Two foot plates of a climbing robot, one above the other, must move as one, although separate air cylinders drive them; this part links them and passes on up to 121 N, in pull or push. The plates' lift axes are 372 mm apart, and each plate has two M4 threads 10 mm inward of its axis, at ±9 mm across. A cup bar lies on the same face of each plate and reaches 2 mm inward of the axis, so 368 mm is free between the two. Two are needed a year.

Pushing is harder than pulling, since a long flat strip can buckle. In 5 mm 6061-T6, 40 mm wide, the second moment is 40 × 5³ / 12 = 417 mm⁴. Over the 352 mm between screw rows, with pinned ends, it buckles at π² × 69,000 × 417 / 352² = 2.3 kN, about nineteen times the load. Pull is no concern: 31 × 5 mm is left beside the holes, under 1 MPa.

The bar is 367 mm long, which leaves 0.5 mm to each cup bar, so the screws and not the ends set its place. Each end has two 4.5 mm holes, 18 mm apart and 7.5 mm from the edge.

It is laser-cut. At this length it does not fit the tumbler, so the edges of both faces get a 0.3 mm chamfer on the mill.

The part in build123d (millimetres):

```python
"""Tie bar."""

from build123d import *

M4_CLEAR = 4.5
EDGE_BREAK = 0.3
SLIDE_STROKE = 50
HOUSING_T = 28
CLIP_GROOVE_W = 1.1
CLIP_LAND = 1.5
CAP_FLANGE, GLAND_FLANGE = 4.4, 6.4
NOSE_L = 4.5
BUMPER_T = 1
PISTON_L = 13
CLIP_DEPTH = CLIP_LAND + CLIP_GROOVE_W
CAP_SEAT, GLAND_SEAT = CLIP_DEPTH + CAP_FLANGE, CLIP_DEPTH + GLAND_FLANGE
PISTON_HOME = CAP_SEAT + NOSE_L + BUMPER_T
DEAD_LENGTH = PISTON_HOME + PISTON_L + BUMPER_T + NOSE_L + GLAND_SEAT
SLIDE_L = DEAD_LENGTH + SLIDE_STROKE
SLIDE_GAP = 10
CLIMB_ROOT = 74
END_STEP = 1
BAR_W = 40
BAR_T = 5
BAR_R = 1
CUP_LINE = 18  # from the lift's axis out to the cups
TIE_SCREW_X, TIE_SCREW_Y, TIE_GAP = 9, -10, 0.5
LIFT_SPAN = 2 * (CLIMB_ROOT + SLIDE_L + SLIDE_GAP + END_STEP - HOUSING_T / 2) + SLIDE_STROKE

with BuildPart() as bar:
    with BuildSketch():
        RectangleRounded(LIFT_SPAN + 2 * (CUP_LINE - BAR_W / 2 - TIE_GAP), BAR_W, BAR_R)
    extrude(amount=BAR_T)
    chamfer(bar.faces().filter_by(Plane.XY).edges(), EDGE_BREAK)
    with GridLocations(LIFT_SPAN + 2 * TIE_SCREW_Y, 2 * TIE_SCREW_X, 2, 2):
        Hole(M4_CLEAR / 2)

result = bar.part
```
